This pinion takes a small motor's 0.9 mN·m of stall torque to a nylon crown gear of 36 teeth, module 0.5, at four to one. Measured up from the motor's front face, the knurled 2 mm shaft ends at 6 mm, a collar with a 6.3 mm bore surrounds it up to 2.2 mm, and the crown's teeth cross it between 4.0 and 5.2 mm, their tips 2.0 mm and their roots 2.95 mm from the shaft's axis. It gets splashed and is oiled only by the user, and 100,000 are needed a year.

Four to one on 36 teeth means 9 teeth. So few would be weak at the root, so the profile is shifted outward by 0.3 module. That leaves 0.8 mm of wall between the tooth roots and the bore. The tooth force at stall is only 0.9 / 2.25 = 0.4 N.

Acetal runs well on nylon with little oil and hardly swells in water. The tip radius of 2.8 mm stays 0.15 mm off the crown's roots and turns freely inside the collar.

The pinion is 4 mm long and sits from 2 to 6 mm above the motor's face, so it covers the crown's teeth with room at both ends. Its 1.95 mm bore presses on the knurl, with a short lead-in at the lower end. Teeth and bore draw straight out of the mould, and a pin gate feeds the top face.

The part in FreeCAD (millimetres):

```python
"""Motor pinion. Origin: the middle of its lower face, 2 mm above the motor's front face; z points up the shaft."""

from math import acos, cos, pi, radians, sin, tan

import FreeCAD as App
import Part
from FreeCAD import Vector

LEAD_IN = 0.3
SIDES = (1, -1)  # the two flanks of a tooth
MODULE, PRESSURE_ANGLE, BACKLASH, SHIFT = 0.5, 20, 0.06, 0.3
PINION_TEETH = 9
PINION_TIP_R = 2.8
PINION_L = 4
PINION_BORE = 1.95


def mouth(at, d, z, way):
    """The lead-in of a hole of diameter d that runs from height z along way."""
    return Part.makeCone(d / 2 + LEAD_IN, d / 2 - 0.1, LEAD_IN + 0.1, Vector(*at, z), Vector(0, 0, way))


def half_tooth(teeth, shift, r, thinner=BACKLASH):
    """Half the angle of an involute tooth at radius r."""
    alpha, pitch_r = radians(PRESSURE_ANGLE), MODULE * teeth / 2
    there = acos(min(pitch_r * cos(alpha) / r, 1))
    return (MODULE * (pi / 2 + 2 * shift * tan(alpha)) - thinner) / (2 * pitch_r) + tan(alpha) - alpha - tan(there) + there


def polar(r, angle):
    return Vector(r * cos(angle), r * sin(angle), 0)


def spur(teeth, shift, tip_r, thinner=BACKLASH):
    """The outline of an involute gear with a tooth on +x."""
    root_r = MODULE * (teeth / 2 - 1.25 + shift)
    start_r = max(root_r, MODULE * teeth / 2 * cos(radians(PRESSURE_ANGLE)))
    radii = [start_r + (tip_r - start_r) * k / 3 for k in range(4)]
    foot = half_tooth(teeth, shift, start_r, thinner)
    pitch = 2 * pi / teeth
    edges = []
    for k in range(teeth):
        turn = k * pitch
        flanks = [[polar(r, turn + side * half_tooth(teeth, shift, r, thinner)) for r in radii] for side in SIDES]
        feet = [polar(root_r, turn + side * foot) for side in SIDES]
        curves = []
        for flank in flanks:
            curve = Part.BSplineCurve()
            curve.interpolate(flank)
            curves.append(curve)
        edges += [
            Part.LineSegment(feet[1], flanks[1][0]).toShape(),
            curves[1].toShape(),
            Part.Arc(flanks[1][-1], polar(tip_r, turn), flanks[0][-1]).toShape(),
            curves[0].toShape(),
            Part.LineSegment(flanks[0][0], feet[0]).toShape(),
            Part.Arc(feet[0], polar(root_r, turn + pitch / 2), polar(root_r, turn + pitch - foot)).toShape(),
        ]
    return Part.Face(Part.Wire(edges))


pinion = spur(PINION_TEETH, SHIFT, PINION_TIP_R).extrude(Vector(0, 0, PINION_L))
pinion = pinion.cut(Part.makeCylinder(PINION_BORE / 2, PINION_L))
pinion = pinion.cut(mouth((0, 0), PINION_BORE - 0.2, 0, 1))

result = pinion
Part.show(result)
```
